This part closes the outboard end of a bevel gear housing on a sewer carriage, and holds one shaft bearing and the outer shaft seal. Measure z outward from the gears' crossing point.

The housing's face is at z = 50. It is 90 mm outside with a 69 mm bore, and has six M4 threads, 10 mm deep, on a 77 mm circle. The 40 mm shaft ends at z = 59. Its bearing, 40 × 52 × 7, starts at z = 36.5; the gear pushes it outward with about 260 N. The outer ring must slide in. Outside it comes a 40 × 62 × 7 lip seal, sprung lip outward, then a 1.5 mm guard disc and a 62 × 2 bore circlip, whose groove is 65 × 2.15 mm.

It must hold 10 m of water. Leave the space beyond z = 65 free for gloved fingers. We build 240 a year.

Bearing and seal share one axis, so this is a turned part in 6061-T6, made in two chuckings and anodised.

A spigot of 68.94 mm enters the 69 mm bore and carries the bearing in a 52.02 mm seat. A rib 2 mm thick with a 49 mm bore separates bearing and seal. It takes the gear's thrust on one side and backs the seal on the other: 260 N around a 52 mm circle is under 1 MPa of shear.

The seal's bore is 62 mm and 12.5 mm deep, enough for seal, guard and circlip with 1.85 mm left outside the groove. An O-ring groove in the spigot, 3 mm wide and 1.5 mm deep, seals the joint.

The flange is 8 mm thick and ends at z = 58. The six screw heads sink 4.2 mm, flush, in counterbores that stay 2 mm clear of the circlip's groove.

The model, in CadQuery:

```python
"""Apex cover."""

import cadquery as cq

LEAD = 0.5  # lead-in and edge chamfer
SEAL_LEAD = 1  # chamfer of the flange's outer rim
SPIGOT_PLAY = 0.06
SEAT_PLAY = 0.02
CLEARANCE = {3: 3.4, 4: 4.5, 6: 6.6, 8: 9}
INPUT_BEARING = (40, 52, 7)  # 6808: bore, outside, width
INPUT_SEAT_D = INPUT_BEARING[1] + SEAT_PLAY
INPUT_SEAL = (40, 62, 7)  # pressure type in the sizes of DIN 3760: its sprung lip faces the water, its back lies on a rib
GUARD = (40.2, 61.7, 1.5)  # under the circlip: it closes the seal's cup, which is packed with grease
CLIP_GROOVE_D = 65
CLIP_GROOVE_W = 2.15
CORD_GROOVE_W = 3
CORD_GROOVE_DEPTH = 1.5
APEX_D = 90
APEX_MOUTH = 50
APEX_FACE = 58
APEX_ROOM_D, APEX_RIB_D, APEX_RIB = 69, 49, 2
SEAL_DEPTH = 12.5  # of the seal's floor under the face
OUTER_SEAL_Z = APEX_FACE - SEAL_DEPTH
OUTER_BEARING_Z = OUTER_SEAL_Z - APEX_RIB - INPUT_BEARING[2]
APEX_CORD_Z = 41.5
COVER_SCREW = 4
APEX_SCREWS, APEX_SCREW_CIRCLE, APEX_SCREW_START = 6, 77, 30
APEX_SINK_D, APEX_SINK = 8, 4.2
SPIGOT_R = (APEX_ROOM_D - SPIGOT_PLAY) / 2
APEX_COVER_OUTSIDE = [(SPIGOT_R - LEAD, OUTER_BEARING_Z), (SPIGOT_R, OUTER_BEARING_Z + LEAD), (SPIGOT_R, APEX_MOUTH),
                      (APEX_D / 2, APEX_MOUTH), (APEX_D / 2, APEX_FACE - SEAL_LEAD), (APEX_D / 2 - SEAL_LEAD, APEX_FACE)]
APEX_COVER_SEAT = [(INPUT_SEAT_D / 2 + LEAD, OUTER_BEARING_Z), (INPUT_SEAT_D / 2, OUTER_BEARING_Z + LEAD),
                   (INPUT_SEAT_D / 2, OUTER_BEARING_Z + INPUT_BEARING[2]), (APEX_RIB_D / 2, OUTER_BEARING_Z + INPUT_BEARING[2])]
APEX_COVER_SEAL_BORE = [(INPUT_SEAL[1] / 2 + LEAD, APEX_FACE), (INPUT_SEAL[1] / 2, APEX_FACE - LEAD),
                        (INPUT_SEAL[1] / 2, OUTER_SEAL_Z), (APEX_RIB_D / 2, OUTER_SEAL_Z)]
OUTER_CLIP_Z = OUTER_SEAL_Z + INPUT_SEAL[2] + GUARD[2]


def turned(points):
    """A turned piece, from (radius, z)."""
    return cq.Workplane("XZ").polyline(points).close().revolve(360, (0, 0, 0), (0, 1, 0))


def band(inner_d, outer_d, z0, z1):
    """A plain ring or groove."""
    return cq.Workplane("XY", origin=(0, 0, z0)).circle(outer_d / 2).circle(inner_d / 2).extrude(z1 - z0)


def cord_groove(d, z):
    return band(d - 2 * CORD_GROOVE_DEPTH, d, z - CORD_GROOVE_W / 2, z + CORD_GROOVE_W / 2)


cover = (
    turned(APEX_COVER_OUTSIDE + APEX_COVER_SEAL_BORE + APEX_COVER_SEAT[::-1])
    .cut(cord_groove(APEX_ROOM_D, APEX_CORD_Z))
    .cut(band(INPUT_SEAL[0], CLIP_GROOVE_D, OUTER_CLIP_Z, OUTER_CLIP_Z + CLIP_GROOVE_W))
    .faces(">Z")
    .workplane(origin=(0, 0, APEX_FACE))
    .polarArray(APEX_SCREW_CIRCLE / 2, APEX_SCREW_START, 360, APEX_SCREWS)
    .cboreHole(CLEARANCE[COVER_SCREW], APEX_SINK_D, APEX_SINK)
)

result = cover
```
